This piece closes the output end of a 45 mm planetary gearbox, carries the shaft's bearings and bolts to a tool. Distances run back from the mounting face.

- Tool: 26 mm pilot hole, edge chamfered 0.5 mm; four M4 screws on a 35 mm circle; flat bulkhead.
- Two 10 x 22 x 6 ball bearings, from 2 mm in front to 4 mm behind, and from 5 to 11 mm behind. A 14 mm press sleeve must pass between their outer rings. A spacer, 14 mm across and 1 mm thick, sits between their inner rings.
- Gear housing: 45 mm across, face at 8.5 mm, recess 29.5 mm wide and 2.7 mm deep.
- Four M4 cap screws on a 36 mm circle, midway between the tool's; heads 7 mm across and 4 mm high, seated at 5 mm.
- Two 2.5 mm spring pins, opposite each other on a 37.25 mm circle, 25 degrees from a cap screw, entering 4 mm from the housing's side.
- 20 N m peak; bearing loads to 750 N.
- Damp stores. 3,000 a year.

The flange must hold two bearings in line and pass 20 N m to the tool. Free-cutting steel 11SMnPb30 suits a turned piece with this many holes. Zinc plating covers the damp, with the bearing seats masked.

A 1 mm rib, bored 14.6 mm for the sleeve, separates the seats and gives each bearing a shoulder. Each seat is therefore bored from its own end, to 21.995 mm for a light press.

The 26 mm boss stands 2 mm high, so the front seat gets its full 6 mm with 2 mm of wall. Its 0.4 mm root radius clears the tool's chamfer. The boss has one flat, 12.2 mm from the axis, where the wall is 1.2 mm.

Behind, a 29.46 mm spigot, 2.5 mm long, centres the housing without touching the recess floor. Counterbores 7.5 mm wide sink the cap heads 1 mm and leave 3.5 mm under them, with 0.75 mm of wall outside, below the edge chamfers. The holes for the tool's screws run through all 8.5 mm, with 7.7 mm of thread below the countersink.

The model, in FreeCAD:

```python
"""Front flange. Origin on the mounting face; the boss's flat faces the screw on +x."""

import math

import FreeCAD as App
import Part
from FreeCAD import Vector

BODY_D = 45
FLANGE_L = 8.5
EDGE, BREAK = 0.5, 0.2  # chamfers on outer edges and on small ones
BOSS_D, BOSS_H, BOSS_ROOT_R, BOSS_FLAT = 26, 2, 0.4, 12.2
SCREWS, SCREW_PCD = 4, 36
M4 = 4
CBORE_D = 7.5
CBORE_DEPTH = 5
MOUNT_PCD, MOUNT_ANGLE, MOUNT_SINK_D = 35, 45, 5.6  # four M4 holes for the tool's screws
M4_CLEAR = 4.3
RECESS_D, SPIGOT_D = 29.5, 29.46  # the spigot centres the gear housing by its recess
FRONT_SPIGOT_L = 2.5
DOWEL_D, DOWEL_L, DOWEL_ANGLE = 2.5, 8, 25  # two ISO 8752 spring pins key the gear housing to the flange
DOWEL_PCD = (BODY_D + RECESS_D) / 2  # in the middle of the housing's wall
BEARING_D = 22
BEARING_W = 6
SEAT_D = BEARING_D - 0.005
RIB_D, RIB_W = 14.6, 1  # shoulder between the outer rings; its bore passes the spacer and a 14 mm press sleeve
SPIGOT_Z = -FLANGE_L - FRONT_SPIGOT_L
BEARING_Z = (BOSS_H - BEARING_W, BOSS_H - 2 * BEARING_W - RIB_W)
DOWN = Vector(0, 0, -1)


def rims(part, d, *heights):
    """The circular edges of diameter d at the given heights."""
    return [e for e in part.Edges
            if isinstance(e.Curve, Part.Circle) and abs(2 * e.Curve.Radius - d) < 1e-3
            and any(abs(e.Curve.Center.z - z) < 1e-3 for z in heights)]


def polar(pcd, start, count, z=0):
    """Points evenly spaced on a pitch circle, the first at the angle start."""
    angles = [math.radians(start + i * 360 / count) for i in range(count)]
    return [Vector(pcd / 2 * math.cos(a), pcd / 2 * math.sin(a), z) for a in angles]


flange = Part.makeCylinder(BODY_D / 2, FLANGE_L, Vector(0, 0, -FLANGE_L)).multiFuse([
    Part.makeCylinder(BOSS_D / 2, BOSS_H),
    Part.makeCylinder(SPIGOT_D / 2, FRONT_SPIGOT_L, Vector(0, 0, SPIGOT_Z)),
])
flange = flange.cut(Part.makeCylinder(RIB_D / 2, BOSS_H - SPIGOT_Z, Vector(0, 0, SPIGOT_Z)))
for z in BEARING_Z:
    flange = flange.cut(Part.makeCylinder(SEAT_D / 2, BEARING_W, Vector(0, 0, z)))
flange = flange.removeSplitter()

flange = flange.makeChamfer(EDGE, rims(flange, BODY_D, 0))
flange = flange.makeChamfer(
    BREAK, rims(flange, BODY_D, -FLANGE_L) + rims(flange, SPIGOT_D, SPIGOT_Z)
)
flange = flange.makeChamfer(
    BREAK, rims(flange, BOSS_D, BOSS_H) + rims(flange, SEAT_D, BOSS_H, SPIGOT_Z)
)
flange = flange.makeFillet(BOSS_ROOT_R, rims(flange, BOSS_D, 0))

flange = flange.cut(
    Part.makeBox(BOSS_D, BOSS_D, BOSS_H, Vector(BOSS_FLAT, -BOSS_D / 2, 0))
).removeSplitter()

for p in polar(SCREW_PCD, 0, SCREWS):
    flange = flange.cut(Part.makeCylinder(M4_CLEAR / 2, -SPIGOT_Z, p, DOWN))
    flange = flange.cut(Part.makeCylinder(CBORE_D / 2, CBORE_DEPTH, p, DOWN))
flange = flange.makeChamfer(BREAK, rims(flange, CBORE_D, 0))

for p in polar(MOUNT_PCD, MOUNT_ANGLE, SCREWS):
    flange = flange.cut(Part.makeCylinder(M4 / 2, -SPIGOT_Z, p, DOWN))
    flange = flange.cut(Part.makeCone(MOUNT_SINK_D / 2, 0, MOUNT_SINK_D / 2, p, DOWN))

for p in polar(DOWEL_PCD, DOWEL_ANGLE, 2, -FLANGE_L):
    flange = flange.cut(Part.makeCylinder(DOWEL_D / 2, DOWEL_L / 2, p))

result = flange.removeSplitter()
Part.show(result)
```
